A small gear drive tilts the pen of a force-feedback arm through this shaft, which carries the gear wheel between two bearings and a crank outside the housing. Distances are from the back of the rear bearing. The 6 × 10 × 3 bearings lie at 0 to 3 and 11 to 14 mm. The wheel, with a 6.04 mm bore, lies at 3 to 10.5 mm and has an M2 set screw at 8.8 mm. The housing ends at 15 mm. The crank, with a 5 mm bore, lies at 15.3 to 19.3 mm and is held by a 2 mm cross pin at 17.3 mm; seen from the crank, the pin's axis is 40° clockwise from the set screw. Torque reverses, with a peak of 0.115 Nm, and the 21 mm crank adds 5.5 N of side load. 60 are made a year.

Strength is no issue: 0.115 Nm twists a 5 mm section with about 5 MPa. What counts is round journals and a crank that keeps its angle, so the shaft is turned from 42CrMo4, with journal and crank seat in one chucking.

It is solid, as no cable passes here. The journal is 5.99 mm, a sliding fit in both bearings and the wheel. At 15.3 mm it steps down to 4.96 mm, and the shoulder sets the crank 0.3 mm clear of the housing.

The wheel's set screw bears on a flat 0.4 mm deep and 3.4 mm long, which holds the torque both ways without a burr on the journal. The crank gets a 2 mm cross hole instead, drilled in a jig at 40° to the set screw's axis. It leaves about 1.5 mm of steel on each side.

The part in build123d (millimetres):

```python
"""Pitch shaft. z runs toward the crank; the back of the rear bearing is at z = 1, not 0."""

import math
from build123d import *

LEAD = 0.3
SLIP = 0.04
JOURNAL = 0.01
FLAT = 0.4
GEAR_PLATE_T = 4
WHEEL_SCREW_Z = 5.8
WRIST_SHAFT = 6
PITCH_MOTOR_ANGLE = 40
PITCH_CRANK_Y = 16.3
PITCH_CRANK_T = 4
SHAFT_NOSE = 5
PITCH_PIN = 2
CUT = Mode.SUBTRACT


def polar(r, angle):
    return r * math.cos(math.radians(angle)), r * math.sin(math.radians(angle))


def half_section(*corners):
    """The section of a turned piece about z. Corners are (diameter, z) or (diameter, z, chamfer)."""
    spots, points = [Vector(c[0] / 2, c[1]) for c in corners], []
    for k, (corner, spot) in enumerate(zip(corners, spots)):
        sides = (spots[k - 1], spots[(k + 1) % len(spots)])
        points += [spot + (side - spot).normalized() * corner[2] for side in sides] if len(corner) > 2 else [spot]
    with BuildSketch(Plane.XZ) as section:
        outline(*[(p.X, p.Y) for p in points])
    return section.sketch


def outline(*points):
    """A polygon through the points, whichever way round they run."""
    area = sum(a[0] * b[1] - a[1] * b[0] for a, b in zip(points, points[1:] + points[:1]))
    return Polygon(*(points if area > 0 else points[::-1]), align=None)


def hollow(at, along, *corners):
    tool = revolve(half_section((0, 0), *corners, (0, corners[-1][1])), Axis.Z, mode=Mode.PRIVATE)
    add(Plane(at, z_dir=along).location * tool, mode=CUT)


def bore(at, along, d, depth, lead=0):
    hollow(at, along, *([(d + 2 * lead, 0), (d, lead)] if lead else [(d, 0)]), (d, depth))


def flat_on(d, z0, z1, angle=270, depth=FLAT):
    """A flat for a set screw, on the side of a shaft that looks toward the angle."""
    with Locations(Rot(0, 0, angle) * Pos(d / 2 - depth, 0, z0)):
        Box(d, d, z1 - z0, align=(Align.MIN, Align.CENTER, Align.MIN), mode=CUT)


def cross_hole(d, through, z, angle):
    """A hole for a spring pin, right across a shaft or hub."""
    bore((*polar(through, angle), z), (*polar(-1, angle), 0), d, 2 * through)


def wheel_flat():
    flat_on(WRIST_SHAFT, GEAR_PLATE_T + WHEEL_SCREW_Z - 1.7, GEAR_PLATE_T + WHEEL_SCREW_Z + 1.7)


end = PITCH_CRANK_Y + PITCH_CRANK_T
with BuildPart() as shaft:
    revolve(half_section(
        (0, 1), (WRIST_SHAFT - JOURNAL, 1, LEAD), (WRIST_SHAFT - JOURNAL, PITCH_CRANK_Y), (SHAFT_NOSE - SLIP, PITCH_CRANK_Y),
        (SHAFT_NOSE - SLIP, end, LEAD), (0, end)), Axis.Z)
    wheel_flat()
    cross_hole(PITCH_PIN, SHAFT_NOSE, end - PITCH_CRANK_T / 2, 90 - PITCH_MOTOR_ANGLE)

result = shaft.part
```
